Across the front of a circuit breaker's hood, one rail carries the front ends of three arc chutes and keeps them from lifting when an arc blows upward; hood and chutes weigh an estimated 19 kg, and at most half rests here. From the centreline and the line of its screws, earthed steel posts stand in front, with M6 bolts at 208 each side, inner edges at 196 and inside bends from 220. The chutes' front walls lie 12 behind the posts' rear faces and have M6 threads at -140, 0 and 140 for pan-head screws, 12 across and 4.6 high, from the front; the side cheeks rest on the rail 15 above that line. A panel lining lies 4.5 ahead of the posts' rear faces, and two barriers at 70 each side leave a gap 33 high. Hot gas and soot reach the rail; 600 are needed a year.

One bar has to hold three chutes that contain live metal, on posts that are earthed, so it is GPO-3, a glass-polyester laminate that resists tracking. It is sawn from 12 mm sheet, which just fills the space between posts and chutes, then drilled and tapped.

The bar stands 30 high. For the same section, that is (30/12)² = 6.25 times as stiff against weight and lift as if it lay flat, and it passes the barriers' 33 gap with 1.5 to spare above and below. At 438 long it ends 1 short of the posts' inside bends and so lies flat on them.

The end holes are tapped M6, with two diameters of thread. The three chute screws pass 6.6 holes, counterbored 14 wide and 3 deep: without that, their 4.6 heads would meet the lining 4.5 away. From an outer screw's head to the post's edge, 50 of laminate remains.

The part in CadQuery (millimetres):

```python
"""Chute rail."""

import cadquery as cq

CLEAR = {3: 3.4, 4: 4.5, 5: 5.5, 6: 6.6, 8: 9, 10: 11}  # ISO 273 medium
PITCH = 140
POLES = (-PITCH, 0, PITCH)
CHUTE_WALL = 12
CHUTE_RAIL_H = 30
CHUTE_RAIL_BOLT = 208

rail = (
    cq.Workplane("XZ")
    .rect(2 * 219, CHUTE_RAIL_H)
    .extrude(-CHUTE_WALL)
    .pushPoints([(-CHUTE_RAIL_BOLT, 0), (CHUTE_RAIL_BOLT, 0)])
    .hole(6)
    .pushPoints([(x, 0) for x in POLES])
    .cboreHole(CLEAR[6], 14, 3)
)

result = rail
```
